The ring joins a 45 mm motor to its gearbox and keeps their axes in line. Distances run from the gearbox's flat wall toward the motor. The wall has a 16 mm pilot hole, two M3 clearance holes at (9, 8) and (−9, −8) mm from the axis, and a 2.1 mm hole at (11.5, 0) that sets the angle. M3 screws reach 5.3 mm out of it. A separate cover forms the wall from 15 mm above the axis upward and may stand slightly proud. The motor's end shield lies at 5.5 mm, with two M3 threads upright on a 34 mm circle. In its 16 mm seat a ball bearing's outer ring lies 1 mm deep, and it must be held against 121 N of thrust. A 5 mm shaft passes through, with a clip 9.8 mm across. Its worm, 11.2 mm across, is already on it when the ring is fitted from that end. The yearly need is 20,000.

Both faces carry a spigot and both must be true to one axis, so the ring is turned from 6061 bar on both sides, then drilled and tapped.

Toward the gearbox a spigot of 15.98 mm, 2.5 long, enters the pilot hole. Toward the motor a nose of the same diameter enters the bearing seat. It is 1.04 mm long for a bearing that lies 1 mm deep, so it nips the outer ring before the faces close. The 12 mm bore passes over the worm with 0.4 mm to spare all round, and clears the shaft's clip by 1.1 mm.

Only the inner 28 mm of the face touch the gearbox. Beyond that it is set back 0.4 mm, so a proud cover edge can't tilt the motor. The two screws into the shield are countersunk in this set-back face. The gearbox's screws find nearly 5 mm of thread, and a 2 mm pin hole, 2.5 deep, sets the angle.

The model, in build123d:

```python
"""Adapter ring."""

import math
from build123d import *

SINK_D = 5.4
PILOT_D = 16  # the gearbox's pilot hole
MOTOR_SCREW_Y = 9
MOTOR_SCREW_Z = 8
DOWEL_AT, DOWEL_DEPTH = 11.5, 2.5  # a grooved pin in the adapter ring clocks the motor to the case
M3 = 3
M3_CLEAR = 3.4
LEAD_IN = 0.3
SLIP = 0.02
RING_D, RING_T = 43, 5.5
BOLT_PCD = 34  # the two screws into the shield, upright
RING_BORE = 12
RING_SPIGOT_L = 2.5
RING_SEAT_D, RING_RELIEF = 29, 0.4  # the ring seats on the case alone; beyond, it stands clear of the cover's edge
BEARING_D = 16
FRONT_SEAT_AT, BEARING_NIP = 1, 0.04  # the front bearing lies so deep in its shield, and the adapter ring's nose clamps it
CLOCK_PIN_D = 2
SINK_DEPTH = (SINK_D - M3_CLEAR) / 2
MOTOR_SCREWS = [(s * MOTOR_SCREW_Y, s * MOTOR_SCREW_Z) for s in (1, -1)]
RING_NOSE_L = FRONT_SEAT_AT + BEARING_NIP
DOWN = (Align.CENTER, Align.CENTER, Align.MAX)


def half_section(*corners):
    """A turned outline from (diameter, z) or (diameter, z, radius) corners, to be revolved about z."""
    with BuildSketch(Plane.XZ) as section:
        with BuildLine():
            Polyline([(d / 2, z) for d, z, *_ in corners], close=True)
        make_face()
        for d, z, radius in (corner for corner in corners if len(corner) == 3):
            fillet(section.vertices().sort_by_distance((d / 2, z))[0], radius)
    return section.sketch


def bore_tool(d, start, end, lead_in=LEAD_IN):
    """A flat-ended bore along z, with a chamfer at its mouth."""
    way = math.copysign(1, end - start)
    with BuildPart() as tool:
        revolve(half_section((0, start - way), (d + 2 * lead_in, start - way), (d + 2 * lead_in, start), (d, start + way * lead_in), (d, end), (0, end)), Axis.Z)
    return tool.part


def sink_tool(depth, under=0):
    """Clearance hole and countersink for an M3 screw whose head lies so far under z = 0."""
    with BuildPart() as tool:
        revolve(half_section((0, 0), (SINK_D + 2 * under, 0), (M3_CLEAR, -SINK_DEPTH - under), (0, -SINK_DEPTH - under)), Axis.Z)
        Cylinder(M3_CLEAR / 2, depth, align=DOWN)
    return tool.part


pilot_d, nose_d, nose_end = PILOT_D - SLIP, BEARING_D - SLIP, RING_T + RING_NOSE_L
with BuildPart() as ring:
    revolve(half_section((RING_BORE, -RING_SPIGOT_L), (pilot_d - 2 * LEAD_IN, -RING_SPIGOT_L), (pilot_d, LEAD_IN - RING_SPIGOT_L), (pilot_d, 0),
                         (RING_SEAT_D - 2 * RING_RELIEF, 0), (RING_SEAT_D, RING_RELIEF), (RING_D - 2 * LEAD_IN, RING_RELIEF), (RING_D, RING_RELIEF + LEAD_IN),
                         (RING_D, RING_T - LEAD_IN), (RING_D - 2 * LEAD_IN, RING_T),
                         (nose_d, RING_T), (nose_d, nose_end - LEAD_IN), (nose_d - 2 * LEAD_IN, nose_end), (RING_BORE, nose_end)), Axis.Z)
    with Locations(*MOTOR_SCREWS):
        add(bore_tool(M3, 0, RING_T, 0.2), mode=Mode.SUBTRACT)
    with Locations((DOWEL_AT, 0)):
        add(bore_tool(CLOCK_PIN_D, 0, DOWEL_DEPTH, 0.2), mode=Mode.SUBTRACT)
    with Locations(*[Location((0, side * BOLT_PCD / 2, 0), (180, 0, 0)) for side in (1, -1)]):
        add(sink_tool(RING_T, RING_RELIEF), mode=Mode.SUBTRACT)

result = ring.part
```
